The robot's head needs a bottom that closes it, steadies the ball screw and lets the nozzle shaft through. Datum: middle of the back plate's rear face at its lower edge; x right as seen from the front, y forward.

- Back plate, 10 mm thick: M4 threads at y = 5, x = −30, −15, 0, 30; 4 mm pins at (±50, 5).
- Ball screw at (33, 41): its foot bearing, 22 mm outside and 7 wide, stands 1 mm proud of your top face and must be free to move 1 mm down.
- Nozzle shaft, 17 mm, at (−25, 91), turning and sliding, with a felt wiper 26 x 4 mm.
- Overrun buffer, M4 stud 6 mm long, at (−25, 58). A single overrun may push down with about 2 kN (estimated).
- The sheet cover is 127 mm wide inside and ends at y = 134.5.
- The tool rises to 44 mm below the datum.

30 a year, indoors, above wet glue.

The buffer's push decides this part, since the floor hangs from one edge. It is an 8 mm plate of 6061-T6, 126 x 134 mm, milled in two set-ups, which leaves 0.5 mm to the cover on each side and in front.

The push acts 58 mm from the joint's rear edge and the screws only 5 mm from it: 2,000 x 58 / 5 / 4 = 5.8 kN a screw if they share evenly. M4 screws of class 10.9 bear about 7.3 kN, so that class is required and an overrun is to be tested. The screw heads are sunk 4.5 mm from below.

The foot bearing's seat is 22 mm across and 7 mm deep. As the bearing stands 1 mm proud, it has its 1 mm of float above a narrow ledge. The nozzle shaft passes an 18 mm hole under a 26 x 4 mm pocket for the wiper. The buffer's M4 thread goes through the full 8 mm.

CAD program (CadQuery, mm):

```python
"""Head floor. Its top face lies on z = 0; the brief's datum is at y = -14 here, and forward is -y."""

import cadquery as cq

CLEAR = {3: 3.4, 4: 4.5, 5: 5.5, 6: 6.6, 8: 9}
HEADS = {"Cap": {3: (5.5, 3, 2.5), 4: (7, 4, 3), 5: (8.5, 5, 4), 6: (10, 6, 5), 8: (13, 8, 6)},
         "Button": {3: (5.7, 1.65, 2), 4: (7.6, 2.2, 2.5), 5: (9.5, 2.75, 3), 6: (10.5, 3.3, 4)}}
DOWEL_SLIP = 4.02
LEAD_IN = 0.4
SHEET = 1.5
HEAD_W = 130
HEAD_FRONT = -150
HEAD_REAR = -14
PLATE_T = 10
HEAD_FLOOR_T = 8
PLATE_W = HEAD_W - 2 * SHEET
PLATE_MID = HEAD_REAR - PLATE_T / 2
HEAD_FLOOR_DOWELS = (-50, 50)
HEAD_FLOOR_SCREWS = (-30, -15, 0, 30)  # class 10.9, closer together behind the low buffer
SHAFT_X, SHAFT_Y, SHAFT_D = -25, -105, 17
SCREW_X = 33
SCREW_Y = -55
STEADY = (8, 22, 7)
LOW_BUFFER = (SHAFT_X, -72)
WIPER_D = 26
WIPER_T = 4


def seat(body, spots, d, depth):
    """A bored or reamed seat with its lead-in."""
    return body.pushPoints(spots).cskHole(d, d + 2 * LEAD_IN, 90, depth=depth)


front = HEAD_FRONT + SHEET + 0.5
screws = [(x, PLATE_MID) for x in HEAD_FLOOR_SCREWS]

floor = (
    cq.Workplane("XY")
    .box(PLATE_W - 1, HEAD_REAR - front, HEAD_FLOOR_T)
    .translate((0, (front + HEAD_REAR) / 2, -HEAD_FLOOR_T / 2))
    .edges("|Z")
    .fillet(2)
)
floor = seat(floor, [(SCREW_X, SCREW_Y)], STEADY[1], STEADY[2])
floor = (
    floor.pushPoints([(SCREW_X, SCREW_Y)])
    .hole(STEADY[1] - 4)
    .pushPoints([(SHAFT_X, SHAFT_Y)])
    .cboreHole(SHAFT_D + 1, WIPER_D, WIPER_T)
    .pushPoints([LOW_BUFFER])
    .hole(4)
    .pushPoints(screws)
    .hole(CLEAR[4])
)
screw_heads = (
    cq.Workplane("XY", origin=(0, 0, -HEAD_FLOOR_T))
    .pushPoints(screws)
    .circle((HEADS["Cap"][4][0] + 1.2) / 2)
    .extrude(4.5)
)
floor = floor.cut(screw_heads)
floor = seat(floor, [(x, PLATE_MID) for x in HEAD_FLOOR_DOWELS], DOWEL_SLIP, HEAD_FLOOR_T)

result = floor
```
